Design the plate that meters vacuum into a foam gripping pad. Above it is a 330 x 184 mm gripper body with a thin gasket; the foam is stuck to its underside. Datum: body centre.

The body's channels can feed these points, each over a 17 mm foam hole: y = ±50, x = -100 to 100 every 25; y = ±25, x = -125, -75, 0, 25, 75, 100, 125; y = 0, x = -125, -100 and 0 to 125 every 25. M4 threads in the body: x = -90, 0, 90 at y = ±68, and x = ±140 at y = ±14. Four M5 cap screws on an 18 mm circle round (-50, 0) must be reached from below.

The ejector moves 50 l/min at 0.4 bar. Cartons weigh 7 kg, and up to 25 holes may be uncovered. Dusty air. 60 a year.

Twenty-five open holes share 50 l/min, so each may pass 2 l/min. A 0.5 mm hole does that, and the plate has one at each of the 40 points. The 15 covered holes then hold 15 x 227 mm2 x 0.04 N/mm2 = 136 N, twice the carton's weight.

Dust can block a 0.5 mm hole, and the vacuum in the channels doesn't show it. Each blocked hole costs 9 N: with eight of the 15 blocked, 64 N are left for a carton of 69 N, and it falls. So all 40 must be cleared every week with a 0.4 mm wire, from below through the foam's holes.

The plate is laser cut from 3.04 mm 6061-T6 and then drilled. A 0.5 mm drill through the full thickness would break often, so each hole is first opened to 2 mm, 1.4 mm deep, from the foam's side. Only about 1.2 mm is left for the fine drill.

The outline is 296 x 150 mm with 50 mm corners, inside the body's. Ten countersunk holes keep the M4 heads flush, so the foam sticks flat over them. The M5 heads reach 26.5 mm across, so a 28 mm opening lets them through.

CAD program (FreeCAD, mm):

```python
"""Suction plate."""

import FreeCAD as App
import Part
from FreeCAD import Vector
from math import hypot

CLEAR = {3: 3.4, 4: 4.5, 5: 5.5, 6: 6.6, 8: 9, 10: 11, 12: 13.5}
POST_X = -50
POST_OD = 28
PAD_L = 296
PAD_W = 150
PAD_R = 50
SUCTION_T = 3.04
CHANNEL_W = 19.05
CHANNELS = [(-50, 100), (-25, 125), (0, 125), (25, 125), (50, 100)]  # y and half length
CUP_PITCH, CUP_D, NOZZLE_D = 25, 17, 0.5  # a restrictor over each hole of the foam: an open one leaks under 2 l/min
CUP_WEB = 5  # the least foam between a suction hole and the opening for the M5 heads
NOZZLE_MOUTH = (2, 1.4)  # counterdrilled from the foam's side: diameter and depth
SUCTION_SCREWS = [(x, y) for x in (-90, 0, 90) for y in (-68, 68)] + [(x, y) for x in (-140, 140) for y in (-14, 14)]
EJECTOR_X = 50


def nozzle():
    """A restrictor through the plate, with its mouth at z = 0. The mouth ends in the drill's point."""
    d, depth = NOZZLE_MOUTH
    point = 0.3 * (d - NOZZLE_D)
    mouth = Part.makeCylinder(d / 2, depth)
    cone = Part.makeCone(d / 2, NOZZLE_D / 2, point, Vector(0, 0, depth))
    bore = Part.makeCylinder(NOZZLE_D / 2, SUCTION_T - depth - point, Vector(0, 0, depth + point))
    return mouth.fuse([cone, bore])


def screw_hole(d, sunk):
    """A hole up through the plate, with the 90 degree seat of an ISO 10642 screw of that size at z = 0."""
    head, rise = 1.12 * sunk, 0.14 * sunk  # the cone runs on past the face, for a clean cut
    seat = head - d / 2
    cone = Part.makeCone(head + rise, d / 2, seat + rise, Vector(0, 0, -rise))
    return cone.fuse(Part.makeCylinder(d / 2, SUCTION_T - seat, Vector(0, 0, seat)))


def channel_runs():
    """Middle lines of the vacuum channels in the body above."""
    runs = [((EJECTOR_X + 30, CHANNELS[0][0]), (EJECTOR_X + 30, CHANNELS[-1][0])), ((-15, CHANNELS[0][0]), (-15, CHANNELS[-1][0]))]
    for y, half in CHANNELS:
        runs.append(((-half, y), (half, y)) if abs(y) > 30 else ((-15, y), (half, y)) if y == 0 else ((EJECTOR_X + 22, y), (half, y)))
    return runs + [((-15, y), (25, y)) for y in (-25, 25)] + [((-80, -50), (-80, 50)), ((-122, 0), (-80, 0)), ((-122, -25), (-122, 25))]


def cups():
    """Where a suction hole lies under a channel, and clear of the opening for the M5 heads."""
    lines = [Part.makeLine(Vector(*a, 0), Vector(*b, 0)) for a, b in channel_runs()]
    grid = [(CUP_PITCH * i, y) for y, half in CHANNELS for i in range(-half // CUP_PITCH, half // CUP_PITCH + 1)]
    return [p for p in grid if min(line.distToShape(Part.Vertex(*p, 0))[0] for line in lines) < CHANNEL_W / 2 - 2 and hypot(p[0] - POST_X, p[1]) > (POST_OD + CUP_D) / 2 + CUP_WEB]


plate = Part.makeBox(PAD_L, PAD_W, SUCTION_T, Vector(-PAD_L / 2, -PAD_W / 2, 0))
plate = plate.makeFillet(PAD_R, [e for e in plate.Edges if e.BoundBox.ZLength > SUCTION_T / 2])
plate = plate.cut(Part.makeCylinder(POST_OD / 2, SUCTION_T, Vector(POST_X, 0, 0)))

tool = nozzle()
plate = plate.cut([tool.translated(Vector(x, y, 0)) for x, y in cups()])

tool = screw_hole(CLEAR[4], 4)
plate = plate.cut([tool.translated(Vector(x, y, 0)) for x, y in SUCTION_SCREWS])

result = plate
Part.show(result)
```
